This is the main body of a 50 kN press actuator. It ties the frame to the load cell and guides the ram's carrier. Heights count from the frame face.

- Front gland: flange up to 16, spigot 100.15 across.
- Load cell: seats at 585, spigot 100.15 across and 3 long.
- On a 115 circle in front: six M10 from 0°, 20 deep; eight M6 at 45, 75, 105, 135° and opposite.
- On 115 behind: eight M8 from 22.5°, a 6 mm dowel at 135°.
- Carrier: guide band for a 100.2 bore; keys 13.95 wide at 90° and 270°, reaching radius 53.6.
- At 202.5°: M20 x 1.5 plugs at 439 and 536, M8 x 1 breather at 466, M6 nipple at 81.
- M6 set screws at height 32, at 22.5° and 202.5°.

It is pulled with 50 kN, 66 kN at the drive's peak. Our lathe takes 300 mm. We need 300 a year.

Between gland and load cell the tube is 569 mm long, too long for our lathe, so nothing in it may need turning. I saw it from C45 honing stock and hone one plain bore of 100.2 mm. The key slots run from end to end, so a broach can pass straight through. They are 14.2 mm wide, reach radius 54 and leave 11 mm of wall.

The bolt circle sets the outside, not the pull. At 130 mm an M10 thread keeps 2.5 mm of steel outside it and 2.4 mm inside. The weakest section, through the front threads and set screws, has about 4,400 mm², so 66 kN gives only 15 MPa.

All cross holes are drilled in a jig. The nipple gets a 12 mm recess, 3.5 mm deep. Both bore edges have a 0.4 mm chamfer to lead the spigots in.

The part in CadQuery (millimetres):

```python
"""Tube."""

from math import cos, radians, sin, tan
import cadquery as cq

EDGE = 0.5  # lead-in chamfer
PITCH = {3: 0.5, 5: 0.8, 6: 1, 8: 1.25, 10: 1.5}
DOWEL_D = 6
DOWEL_L = 16
DOWEL_ANGLE = 135
TUBE_D, TUBE_TOP, TUBE_EDGE = 130, 585, 0.4
TUBE_Z = 16  # the lathe can't put a shoulder into so long a tube, so its first 16 are the front gland's flange, flush and painted alike
BORE = 100.2  # tube stock of 100, honed clean; one plain bore, as the tube is longer than the lathe
SLOT_W = 14.2
SLOT_R = 54
BOLT_CIRCLE, BOLTS, BOLT_START, BOLT_TAP = 115, 8, 22.5, 20  # M8 at the rear
FRAME_BOLTS = 6
GLAND_SCREW_START, GLAND_SCREW_STEP, GLAND_TAP = 45, 30, 14  # four M6 beside each slot
PORT_ANGLE = 202.5
PLUG_D = 20
PLUG_PITCH = 1.5
PORT_MOUTH = 25
BEARING_PORT_Z, BREATHER_Z, NUT_PORT_Z, NIPPLE_Z, LOCK_Z = 536, 466, 439, 81, 32
BREATHER_MOUTH, NIPPLE_RECESS_D, NIPPLE_RECESS = 10, 12, 3.5
LOCK_ANGLES = (PORT_ANGLE, PORT_ANGLE - 180)  # the second, on the far side


def turned(points):
    """A solid turned about Z from the (radius, z) corners of half its section."""
    return cq.Workplane("XZ").polyline(points).close().revolve(360, (0, 0, 0), (0, 1, 0)).val()


def tap_drill(d, pitch=None):
    return round(d - (pitch or PITCH[d]) + 0.01, 1)


def drill_depth(d, depth, pitch=None):
    """A blind hole is drilled three pitches deeper than its thread."""
    return round(depth + 3 * (pitch or PITCH[d]))


def point_of(d):
    """The length of a twist drill's point."""
    return d / 2 / tan(radians(59))


def drilled(d, depth):
    """What a twist drill takes out, down from z = 0."""
    return turned([(0, -depth - point_of(d)), (d / 2, -depth), (d / 2, 0), (0, 0)])


def tapped(d, depth, pitch=None, through=False, mouth=None):
    """A countersunk tapped hole, down from z = 0."""
    core, mouth = tap_drill(d, pitch), mouth or d + 2 * EDGE
    floor = -drill_depth(d, depth, pitch)
    below = [(0, -depth)] if through else [(0, floor - point_of(core)), (core / 2, floor), (core / 2, -depth)]
    return turned([*below, (d / 2, -depth), (d / 2, (d - mouth) / 2), (mouth / 2, 0), (0, 0)])


def polar(r, angle, z=0):
    return (r * cos(radians(angle)), r * sin(radians(angle)), z)


def radial(angle, r, z):
    """A place on a round skin: its Z points outward and its X along the axis."""
    return cq.Plane(origin=polar(r, angle, z), xDir=(0, 0, 1), normal=polar(1, angle)).location


def circle_of(d, count, start=0):
    return [polar(d / 2, start + 360 * k / count)[:2] for k in range(count)]


def holes(plane, places, tool):
    """The same hole at each place on a plane."""
    return cq.Workplane(plane).pushPoints(places).eachpoint(lambda loc: tool.moved(loc), True)


BOLT_PLACES = circle_of(BOLT_CIRCLE, BOLTS, BOLT_START)
FRAME_PLACES = circle_of(BOLT_CIRCLE, FRAME_BOLTS)
GLAND_PLACES = [p for k in range(4) for p in circle_of(BOLT_CIRCLE, 2, GLAND_SCREW_START + k * GLAND_SCREW_STEP)]
RIM_DOWEL = polar(BOLT_CIRCLE / 2, DOWEL_ANGLE)[:2]
DOWEL_DEPTH = DOWEL_L / 2 + 2
TUBE_WALL = (TUBE_D - BORE) / 2

FRONT = cq.Plane(origin=(0, 0, TUBE_Z), xDir=(1, 0, 0), normal=(0, 0, -1))
REAR = cq.Plane(origin=(0, 0, TUBE_TOP), xDir=(1, 0, 0), normal=(0, 0, 1))

tube = (
    cq.Workplane("XY", origin=(0, 0, TUBE_Z))
    .circle(TUBE_D / 2)
    .circle(BORE / 2)
    .extrude(TUBE_TOP - TUBE_Z)
    .edges("%CIRCLE")
    .edges(cq.selectors.RadiusNthSelector(0))
    .chamfer(TUBE_EDGE)
    .cut(cq.Workplane("XY").box(SLOT_W, 2 * SLOT_R, TUBE_TOP, centered=(True, True, False)))
    .cut(holes(FRONT, FRAME_PLACES, tapped(10, BOLT_TAP)))
    .cut(holes(FRONT, GLAND_PLACES, tapped(6, GLAND_TAP)))
    .cut(holes(REAR, BOLT_PLACES, tapped(8, BOLT_TAP)))
    .cut(holes(REAR, [RIM_DOWEL], drilled(DOWEL_D, DOWEL_DEPTH)))
)

plug_port = tapped(PLUG_D, TUBE_WALL + 3, PLUG_PITCH, through=True, mouth=PORT_MOUTH)
for z in (BEARING_PORT_Z, NUT_PORT_Z):
    tube = tube.cut(plug_port.moved(radial(PORT_ANGLE, TUBE_D / 2, z)))

breather = tapped(8, TUBE_WALL + 3, 1, through=True, mouth=BREATHER_MOUTH)
tube = tube.cut(breather.moved(radial(PORT_ANGLE, TUBE_D / 2, BREATHER_Z)))

nipple_recess = drilled(NIPPLE_RECESS_D, NIPPLE_RECESS)
tube = tube.cut(nipple_recess.moved(radial(PORT_ANGLE, TUBE_D / 2, NIPPLE_Z)))

cross_hole = tapped(6, TUBE_WALL + 3, through=True)
for angle, z in [(PORT_ANGLE, NIPPLE_Z), *((a, LOCK_Z) for a in LOCK_ANGLES)]:
    tube = tube.cut(cross_hole.moved(radial(angle, TUBE_D / 2, z)))

result = tube
```
